In the hub motor of a robotic mower's wheel, this gear takes the torque from an aluminium rotor to three plastic planets with 27 teeth of module 1, whose axes lie on a 21 mm radius and whose teeth span 0.5 to 8.5 mm above the rotor's end face. The rotor offers a bore of 18.99 mm, free for 3 mm below that face, crossed by a slot 4.1 mm wide, 28 mm long and 2.8 mm deep; a fixed 8 mm axle passes through the middle, and a fixed plate begins 9.5 mm above the face. Peak torque is 1.3 N m at up to 280 rpm in a greased, sealed hub, the mating ring gear has 69 teeth, and 240,000 gears are needed a year.

A 69-tooth ring with 27-tooth planets leaves 69 − 2 × 27 = 15 teeth for the sun. At peak each planet sees 1.3 / 0.0075 / 3 = 58 N, little for steel. The teeth keep the same section along their whole length, so pressing and sintering finish them without cutting.

The teeth are 9 mm wide and overlap the planets by 0.5 mm at both ends. The bore is 8.6 mm, which clears the fixed axle by 0.3 mm all round and leaves 1.95 mm of steel under the tooth roots.

Below the teeth a spigot of 19.05 × 2.8 mm presses into the rotor and centres the gear. I don't trust a short press fit in aluminium with the torque, so two lugs, 24 mm across and 4 mm wide, lie in the rotor's slot. Each carries about 60 N on 7 mm², or 9 MPa.

The spigot's lower edge has a chamfer of 0.4 mm at 45° as a lead-in: a sharp edge, 0.06 mm larger than the bore, would catch on the aluminium and shave it. The chamfer begins at 18.25 mm, so it enters the bore with 0.37 mm to spare all round, and it leaves 2.4 mm of the spigot's length to grip. The lugs have no chamfer and bear over their full 2.8 mm.

CAD program (FreeCAD, mm):

```python
"""Sun. The rotor's end face lies at z = 61, and z points out of the rotor, toward the planets."""

import math
import FreeCAD as App
import Part
from FreeCAD import Vector

MODULE = 1
SUN_TEETH = 15
BACKLASH = 0.12
GEAR_W = 9
SUN_SPIGOT = (19.05, 2.8)
SPIGOT_CHAMFER = 0.4  # leads the spigot into the rotor's bore
SUN_BORE = 8.6
SUN_LUGS = (24, 4)
GEAR_Z = 61


def polar(r, degrees):
    return Vector(r * math.cos(math.radians(degrees)), r * math.sin(math.radians(degrees)), 0)


def gear_loop(teeth, tip, root, thicker, start=0):
    """Involute teeth of 20 degrees, the first centred on the angle start."""
    pitch = MODULE * teeth / 2
    base, inv = pitch * math.cos(math.radians(20)), lambda a: math.tan(a) - a
    half = lambda r: math.degrees((math.pi * MODULE / 2 + thicker) / (2 * pitch) + inv(math.radians(20)) - inv(math.acos(min(base / r, 1))))
    low, edges = max(root, base), []
    for k in range(teeth):
        a, b = start + k * 360 / teeth, start + (k + 1) * 360 / teeth
        up, down = [[polar(r, a + side * half(r)) for r in (low, (low + tip) / 2, tip)] for side in (-1, 1)]
        foot = [down[0], *([polar(root, a + half(low)), polar(root, b - half(low))] if low > root else []), polar(low, b - half(low))]
        edges += [Part.Arc(*up).toShape(), Part.makeLine(up[2], down[2]), Part.Arc(*down[::-1]).toShape()]
        edges += [Part.makeLine(p, q) for p, q in zip(foot, foot[1:])]
    return Part.Wire(edges)


def sun_teeth():
    pitch = MODULE * SUN_TEETH / 2
    return Part.Face(gear_loop(SUN_TEETH, pitch + MODULE, pitch - 1.25 * MODULE, -BACKLASH / 2))


def sun_lugs():
    """A bar across the spigot, whose ends are the two lugs that lie in the notches of the rotor's bell."""
    w, l = SUN_LUGS
    h = SUN_SPIGOT[1]
    bar = Part.makeBox(w, l, h, Vector(-w / 2, -l / 2, GEAR_Z - h))
    upright = [e for e in bar.Edges if e.BoundBox.ZLength > h / 2]
    return bar.makeFillet(0.5, upright)


gear = sun_teeth().extrude(Vector(0, 0, GEAR_W))
gear.translate(Vector(0, 0, GEAR_Z))

spigot_z = GEAR_Z - SUN_SPIGOT[1]
spigot = Part.makeCylinder(SUN_SPIGOT[0] / 2, SUN_SPIGOT[1], Vector(0, 0, spigot_z))
rim = [e for e in spigot.Edges if abs(e.CenterOfMass.z - spigot_z) < 0.01]
spigot = spigot.makeChamfer(SPIGOT_CHAMFER, rim)  # before the lugs, which keep their full depth

sun = spigot.fuse(sun_lugs()).removeSplitter()
sun = sun.fuse(gear).removeSplitter()
bore = Part.makeCylinder(SUN_BORE / 2, SUN_SPIGOT[1] + GEAR_W + 2, Vector(0, 0, spigot_z - 1))

result = sun.cut(bore)
Part.show(result)
```
